A drone's payload bin hangs under its fuselage, and its rim meets the fuselage shell edge to edge along a level seam. Design the piece behind the front part of the left seam: fixed for good to the shell above, it takes one removable M4 screw through the bin below.

Take x aft from the rear face of the front frame and z from the seam. Forward of x 34.5 the seam turns down round the bin's 30 mm front corner, which ends at x 4.5. The screw is at x 53.5, 9 mm below the seam, square to the skin. The next rail begins at x 226.7. Shell and bin are both 1.1 mm thick, and the flank is gently curved both ways. Stay within 12 mm of their inner face.

With 10 kg aboard in a 4 g gust, this screw carries about 150 N downwards. Crews remove the bin often, between -10 and 60 °C. We build 60 drones a year.

The rail has to follow a doubly curved flank, and only 60 a year are alike. Printing it in PA12 needs no tool, and the nylon accepts a melted-in brass insert, which stands repeated screwing where a thread in plastic would wear.

It is a strip 3 mm thick and 28 mm high, half above the seam and half below. The upper half is bonded to the shell over about 13.5 × 225 mm, so 150 N makes only 0.05 MPa of shear. The lower half stands inside the bin's rim and guides it into place; only round the front corner, forward of x 34.5, does the shell come down over part of it.

At the screw a 14 mm boss deepens the rail to nearly 8 mm, enough for a 6 mm insert in a 5 mm hole. The strip is 224.6 mm long and stops 0.4 mm short of the next rail.

The model, in CadQuery:

```python
"""Left front bin rail.

Drawn in its place on the drone: x runs aft from the spinner's tip, y to the right from the middle, z up from the floor.
The front frame's rear face is at x 503.5 and the seam at z 402.
"""

import math
from functools import cache
import cadquery as cq

LEFT, RIGHT = -1, 1
BOND = 0.12  # epoxy line between a skin and what it covers
AXIS_Z = 324  # thrust line
FUSELAGE = [  # x, half width, bottom, top, widest line, fullness above, fullness below
    (34, 35, 289, 359, AXIS_Z, 2, 2),
    (70, 53, 277, 382, 326, 2.05, 2.1),
    (120, 72, 265, 408, 331, 2.1, 2.3),
    (200, 93, 253, 439, 343, 2.15, 2.6),
    (300, 110, 246, 464, 364, 2.2, 2.9),
    (400, 120, 243, 481, 388, 2.3, 3.2),
    (510, 124, 243, 492, 406, 2.5, 3.6),
    (650, 124, 245, 496, 412, 2.5, 3.6),
    (800, 124, 248, 490, 412, 2.5, 3.6),
    (950, 122, 253, 476, 406, 2.5, 3.6),
    (1100, 110, 257, 458, 386, 2.5, 3.2),
    (1280, 91, 262, 436, 361, 2.4, 2.9),
    (1480, 72, 269, 412, 340, 2.2, 2.4),
    (1650, 55, 277, 388, 330, 2.1, 2.2),
    (1815, 37, 287, 361, AXIS_Z, 2, 2),
]
FLANK_LEAN, SEAM_LEAN = 0.03, 0.024  # mm a mm: draft of the bin's flanks, and of each half from the centre seam
SHELL = 1.1  # wall
RAIL = 3
BIN_X = (508, 952)  # the cover's front and rear
BIN_EDGE, BIN_LAP = 402, 14  # the cover's edge, and the height of the lap along it
BIN_SCREW_X, BIN_SCREW_Z = 557, 393
BIN_RAIL_X = (505, 730)


@cache
def fairing_curve(column):
    """A natural cubic spline through one column of the fuselage's rows."""
    xs, vs = [r[0] for r in FUSELAGE], [r[column] for r in FUSELAGE]
    h = [b - a for a, b in zip(xs, xs[1:])]
    bend = [0.0] * len(xs)
    for _ in range(40):
        for i in range(1, len(xs) - 1):
            kink = 6 * ((vs[i + 1] - vs[i]) / h[i] - (vs[i] - vs[i - 1]) / h[i - 1])
            bend[i] = (kink - h[i - 1] * bend[i - 1] - h[i] * bend[i + 1]) / (2 * (h[i - 1] + h[i]))

    def value(x):
        i = sum(x > k for k in xs[1:-1])
        b = (x - xs[i]) / h[i]
        a = 1 - b
        return a * vs[i] + b * vs[i + 1] + ((a ** 3 - a) * bend[i] + (b ** 3 - b) * bend[i + 1]) * h[i] ** 2 / 6
    return value


def hull_point(x, angle):
    """The right side's skin at x, from the keel (-90) to the spine (90)."""
    half, bottom, top, mid, above, below = (fairing_curve(c)(x) for c in range(1, 7))
    c, s = math.cos(math.radians(angle)), math.sin(math.radians(angle))
    n, high = (above, top - mid) if s > 0 else (below, mid - bottom)
    r = (abs(c) ** n + abs(s) ** n) ** (-1 / n)
    lean = FLANK_LEAN * high * r * max(-s, 0) * min(1, (n - 2) / 1.2)
    return cq.Vector(x, (half - lean) * r * c, mid + (high - SEAM_LEAN * half * r * abs(c)) * r * s)


def hull_normal(x, angle):
    along = hull_point(x + 1, angle) - hull_point(x - 1, angle)
    return (hull_point(x, angle + 0.1) - hull_point(x, angle - 0.1)).cross(along).normalized()


def hull_inside(x, angle, wall):
    n = hull_normal(x, angle)
    return hull_point(x, angle) - cq.Vector(0, n.y, n.z) * (wall / (n.y ** 2 + n.z ** 2))


def hull_angle(x, z):
    """Where the section reaches the height z."""
    low, high = -90, 90
    for _ in range(24):
        angle = (low + high) / 2
        low, high = (angle, high) if hull_point(x, angle).z < z else (low, angle)
    return angle


def on_hull(x, angle):
    n = hull_normal(x, angle)
    return cq.Plane(hull_point(x, angle), cq.Vector(1, 0, 0) - n * n.x, n)


def hull_section(x, wall):
    count = 20
    points = [hull_inside(x, 180 * k / count - 90, wall) for k in range(count + 1)]
    keel, spine = (points[1] - points[0]).Length, (points[-1] - points[-2]).Length
    return cq.Wire.assembleEdges([
        cq.Edge.makeSpline(
            [cq.Vector(x, side * p.y * (0 < k < count), p.z) for k, p in enumerate(points)],
            tangents=[cq.Vector(0, side, SEAM_LEAN) * keel, cq.Vector(0, -side, SEAM_LEAN) * spine],
            parameters=list(range(count + 1)),
            scale=False,
        )
        for side in (RIGHT, LEFT)
    ])


def hull(wall, x0, x1):
    """The fuselage's body between two stations, so far under its skin."""
    count = max(5, round((x1 - x0) / 36))
    return cq.Solid.makeLoft([hull_section(x0 + (x1 - x0) * k / count, wall) for k in range(count + 1)])


def bin_hull(wall):
    return hull(wall, BIN_X[0] - 40, BIN_X[1] + 40)


BIN_SCREW = on_hull(BIN_SCREW_X, hull_angle(BIN_SCREW_X, BIN_SCREW_Z))


def insert_boss():
    return cq.Workplane(BIN_SCREW).workplane(offset=-9).circle(7).extrude(12)


def bin_rail():
    """Bonded above the opening, it hangs down inside the bin's rim."""
    x0, x1 = BIN_RAIL_X[0] + 0.2, BIN_RAIL_X[1] - 0.2
    return (
        cq.Workplane("XY")
        .box(x1 - x0, 40, 2 * BIN_LAP, centered=False)
        .translate((x0, 100, BIN_EDGE - BIN_LAP))
        .cut(bin_hull(SHELL + BOND + RAIL))
        .union(insert_boss())
        .intersect(bin_hull(SHELL + BOND))
        .cut(cq.Workplane(BIN_SCREW).circle(2.5).extrude(15, both=True))
    )


result = bin_rail().mirror("XZ")
```
